We need the cross member at the foot of a measuring machine's stand, front and rear alike, 120 a year. Measure from the middle of its top face.

- Legs, 60 mm square, stand on top at ±410. The bent edges of the front and rear panels lie against the ends, 880 apart.
- Bosses for the levelling feet, 39.8 in diameter, come up from below at ±390 and end 8 under the top face.
- Plates that carry the castors are welded on top, centred at ±300.
- The castors' wheels swing beneath, with their tops 43 below the top face. They can bear on the floor as far in as ±225.
- An electrical plate is screwed on top at ±140, on the middle line. A kick plate is screwed underneath at 0 and ±300, 16 toward the outside. Both use M5.

The machine weighs 950 kg. While it rolls, nearly all of that passes from the castor plates through these members to the legs. Indoor use.

The wheels decide the height. They reach 43 mm below the top face, so a 40 mm high tube clears them by 3 mm, where a 60 mm square tube would be struck. The width stays at 60 mm to match the legs.

Rolling on four castors puts 2.33 kN on each wheel, up to 185 mm inside the leg: 431 N m. A 60 × 40 × 5 mm tube, less its rounded corners and a screw hole, has a section modulus of about 9,000 mm³. That gives 48 MPa, or at most twice that if only two castors bear. Mild steel S235 is ample and welds easily.

The tube is sawn to 880 mm. Two 40 mm holes are milled through the lower wall only, so that each boss is held by its weld there and ends inside the tube. The 5 mm walls take the M5 threads directly: three below and two above.

CAD program (OpenSCAD, mm):

```openscad
// Lower rail. The origin is the middle of the tube, 20 below the middle of its top face; -y is the outside.

$fn = 96;
eps = 0.01;

TUBE = 60;
TUBE_WALL = 5;
TUBE_R = 8;
LEG_X = 410;
LEG_Y = 270;
STAND_X = LEG_X + TUBE / 2;
LOWER_RAIL_H = 40;
FOOT_X = 390;
BOSS_D = 40;
KICK_SCREW_X = [-300, 0, 300];
KICK_SCREW_Y = -286;
DECK_HOLE_X = [-140, 140];  // the electrical plate

half = LOWER_RAIL_H / 2;

module rounded_rect(w, h, r) {
    offset(r = r)
        square([w - 2 * r, h - 2 * r], center = true);
}

// Rectangular tube along x.
module box_tube(w, h, wall, r, length) {
    rotate([90, 0, 90])
        linear_extrude(length, center = true)
            difference() {
                rounded_rect(w, h, r);
                rounded_rect(w - 2 * wall, h - 2 * wall, r - wall);
            }
}

// Holes through the wall whose lower face is at z.
module holes(d, xs, y, z) {
    for (x = xs)
        translate([x, y, z - eps])
            cylinder(d = d, h = TUBE_WALL + 2 * eps);
}

difference() {
    box_tube(TUBE, LOWER_RAIL_H, TUBE_WALL, TUBE_R, 2 * STAND_X);
    holes(BOSS_D, [-FOOT_X, FOOT_X], 0, -half);
    holes(5, KICK_SCREW_X, KICK_SCREW_Y + LEG_Y, -half);
    holes(5, DECK_HOLE_X, 0, half - TUBE_WALL);
}
```
